This box sits over a toy drone's belly hatch and houses the cell. Datum: craft centre on the seam, nose at -y; the belly's inner face is z -17.1.

- Belly: hatch 27 mm wide, y -22.8 to 46.5; 1.4 x 4 screws from below at (±16.2, 6), heads at z -18.
- Pouch cell 8.5 x 25 x 42 mm, front at y -14.5, pressed up by foam; leads leave its rear near x -8. Behind it goes a plug 15 x 7.6 x 4.2 mm.
- Door: 2.6 mm pins at y -19.7, z -15.6, to be trapped; latch at y 41.7 to 47.3, up to z -7.5.
- Main board: grommets, 3 mm bore, at (±11, -16) and (±11, 32), underside z -0.6, squeezed to 2.4 mm; 1.4 x 6 screws with 4.5 mm washer heads.
- Slide switch 8.5 x 3.7 x 3.5 mm on the belly at y 53, to be held down.
- Two 1.5 mm battery wires at x 2.85 and 6.35, y 34, pulled at each battery change.

100,000 a year.

One PP injection moulding can do all these jobs, which saves separate clips and brackets. The room inside is 27 x 71.6 x 10 mm, and the extra 1.5 mm over the cell's thickness is for the foam and for swelling.

Flat walls 42.8 mm apart hold the cell's ends, with chamfers that guide it in, and ribs guide its sides. The rear wall has a slot for the leads. Behind it is the space for the plug and latch.

Notches in the rim close over the door's pins, so the hinge needs no extra piece. Two fingers at the tail press the switch onto the belly.

On the roof stand four posts. Each has a 2.95 mm spigot, 2.4 mm high, on which the board's screw seats: that sets the grommet's squeeze whatever the screwdriver does. A small fork grips the two battery wires, so that the pull does not reach their solder joints. Its slots are 1.2 mm wide at the bottom and 1.29 mm at the top, which squeezes each wire by 0.2 to 0.3 mm. Slots of the wire's own 1.5 mm, which the draft opens to 1.59 mm at the top, would let it slide through. Large roof windows save plastic, and the rear one lets the wires through.

CAD program (CadQuery, mm):

```python
"""Battery box."""

import math
import cadquery as cq

WALL = 0.9
LEAD_IN = 0.3  # chamfer on the spigots and the cell's end walls
DRAFT = 0.6  # degrees, on bosses, ribs and the cell's end walls
BELLY = 18
SMALL_PILOT = 1.1
SMALL_BOSS = 3
PILOT_END_D = 1  # far end of a tapered pilot that cores its boss out
SHORT, LONG = 4, 6  # lengths
FLOOR = -BELLY + WALL
BAY_W, BAY_FRONT, BAY_REAR, BAY_H = 27, -23.1, 48.5, 10
BOX_SCREWS = [(16.2, 6), (-16.2, 6)]
BOX_WINDOWS = [(0, -19.5, 14, 4.5), (0, -5, 22, 15), (0, 18.5, 22, 16), (0, 41, 25, 12)]  # x, y, width, length
CELL_W = 25
CELL_L = 42
CELL_Y = -14.5
CELL_SIDE, CELL_RIBS = 0.4, [-8, 16]  # room round the cell; y of the ribs that guide it
LEAD_SLOT = (-6.6, 8.4, 7.5)
HINGE_Y = -19.7
HINGE_Z = -15.6
HINGE_D = 2.6
NOTCH_W, NOTCH_Z = HINGE_D + 0.3, HINGE_Z + 0.1  # the box's notches over the door's pins
DOOR_GAP = 0.25
SWITCH_Y = 53
SWITCH_L = 8.5
SWITCH_H = 3.5
FINGER_H = 4.5
BOARD_T = 0.8
BOARD_Z = 0.2
BOARD_SCREWS = [(x, y) for x in (-11, 11) for y in (-16, 32)]
GROMMET_BORE = 3
GROMMET_LIP = 0.8
BOARD_POST_D = 4.4
POWER_AT = (4.6, 32.5)
POWER_PITCH = 3.5
BATTERY_WIRE, GRIP_Y, GRIP_TOP = 1.5, 34.2, -2  # 20 AWG; a fork on the battery box grips the wires
GRIP_SLOT = 1.2  # width of the fork's slots at the bottom: squeezes each wire by 0.2 to 0.3
TAPER = math.tan(math.radians(DRAFT))


def boss(d, free, root):
    """A drafted post, d across at its free end."""
    height = abs(root - free)
    return cq.Workplane(
        obj=cq.Solid.makeCone(
            d / 2,
            d / 2 + height * TAPER,
            height,
            cq.Vector(0, 0, free),
            cq.Vector(0, 0, math.copysign(1, root - free)),
        )
    )


def peg(d, free, root):
    """A boss whose free end has a lead-in."""
    return boss(d, free, root).faces(">Z").edges().chamfer(LEAD_IN)


def rib(length, thick, free, root):
    """A drafted rib along x, so thick at its free edge."""
    grow = 2 * abs(root - free) * TAPER
    return (
        cq.Workplane("XY", origin=(0, 0, free))
        .rect(length, thick)
        .workplane(offset=root - free)
        .rect(length + grow, thick + grow)
        .loft(ruled=True)
    )


def placed(body, points):
    """Copies of a body at the points."""
    shape = body.val()
    return cq.Workplane("XY").pushPoints(points).eachpoint(lambda loc: shape.moved(loc))


ROOF = FLOOR + BAY_H
BOARD_SEAT = BOARD_Z - GROMMET_LIP
BOARD_HEAD = BOARD_Z + BOARD_T + GROMMET_LIP
FINGER_X = SWITCH_L / 2 - 0.6
CELL_FRONT, CELL_REAR = CELL_Y - CELL_SIDE, CELL_Y + CELL_L + CELL_SIDE
LEAD_X = [POWER_AT[0] - POWER_PITCH / 2, POWER_AT[0] + POWER_PITCH / 2]


def box_body(wall):
    """The battery box grown by wall from its room."""
    outline = (
        cq.Sketch()
        .rect(BAY_W + 2 * wall, BAY_REAR - BAY_FRONT + 2 * wall)
        .vertices()
        .fillet(0.6 + wall)
    )
    return (
        cq.Workplane("XY", origin=(0, (BAY_FRONT + BAY_REAR) / 2, FLOOR))
        .placeSketch(outline)
        .extrude(BAY_H + wall, taper=1)
    )


def cell_walls():
    """The cell bears on a flat wall at each end, and slides in over their chamfers; the rear one also stops the door."""
    top, lean = ROOF + WALL / 2, BAY_H * TAPER
    walls = cq.Workplane("YZ")
    for face, out, edge in ((CELL_FRONT, -1, FLOOR + DOOR_GAP), (CELL_REAR, 1, FLOOR)):
        walls = walls.polyline(
            [
                (face - out * lean, top),
                (face, edge + 4 * LEAD_IN),
                (face + out * LEAD_IN, edge),
                (face + out * WALL, edge),
                (face + out * (WALL + lean), top),
            ]
        ).close()
    walls = walls.extrude((BAY_W + WALL) / 2, both=True)
    slot = rib(LEAD_SLOT[1], 4 * WALL, FLOOR + LEAD_SLOT[2], FLOOR)
    return walls.cut(slot.translate((LEAD_SLOT[0], CELL_REAR, 0)))


# takes the pull of the two battery wires
fork = (
    rib(POWER_PITCH + BATTERY_WIRE + 2.4, 1.2, GRIP_TOP, ROOF + WALL / 2)
    .translate((POWER_AT[0], GRIP_Y, 0))
    .cut(placed(rib(GRIP_SLOT, 3, ROOF + WALL, GRIP_TOP), [(x, GRIP_Y) for x in LEAD_X]))
)

box = (
    box_body(WALL)
    .union(fork)
    .union(placed(boss(SMALL_BOSS, FLOOR + SHORT + 0.6, FLOOR), BOX_SCREWS))
    .union(
        placed(
            rib(2.4, 1.6, FLOOR + SHORT + 0.6, FLOOR),
            [(math.copysign(BAY_W / 2 + WALL, x), y) for x, y in BOX_SCREWS],
        )
    )
    .union(placed(boss(BOARD_POST_D, BOARD_SEAT, ROOF + WALL / 2), BOARD_SCREWS))
    # the screw seats on this spigot, which sets the grommet's squeeze
    .union(placed(peg(GROMMET_BORE - 0.05, BOARD_HEAD, BOARD_SEAT), BOARD_SCREWS))
    .cut(placed(boss(PILOT_END_D, BOARD_HEAD - LONG - 0.8, BOARD_HEAD), BOARD_SCREWS))
    # fingers that hold the switch down
    .union(
        placed(
            rib(WALL, SWITCH_Y - BAY_REAR + 0.6, FLOOR + SWITCH_H + FINGER_H, FLOOR + SWITCH_H),
            [(hand * FINGER_X, (BAY_REAR + SWITCH_Y) / 2 + 0.7) for hand in (1, -1)],
        )
    )
    .cut(box_body(0))
    .union(cell_walls())
    .union(
        placed(
            rib(1.2, WALL, FLOOR, ROOF + WALL / 2),
            [(hand * (CELL_W / 2 + CELL_SIDE + 0.6), y) for hand in (1, -1) for y in CELL_RIBS],
        )
    )
)

pilots = (
    cq.Workplane("XY", origin=(0, 0, FLOOR))
    .pushPoints(BOX_SCREWS)
    .circle(SMALL_PILOT / 2)
    .extrude(SHORT + 0.6 - WALL)
)
box = box.cut(pilots)

for x, y, width, length in BOX_WINDOWS:
    window = cq.Sketch().rect(width, length).vertices().fillet(1.5)
    box = box.cut(
        cq.Workplane("XY", origin=(x, y, ROOF - 0.1)).placeSketch(window).extrude(2 * WALL)
    )

# notches over the door's pins
notches = (
    cq.Workplane("YZ")
    .center(HINGE_Y, NOTCH_Z - HINGE_D)
    .slot2D(2 * HINGE_D + NOTCH_W, NOTCH_W, 90)
    .extrude(BAY_W, both=True)
)
box = box.cut(notches)

result = box
```
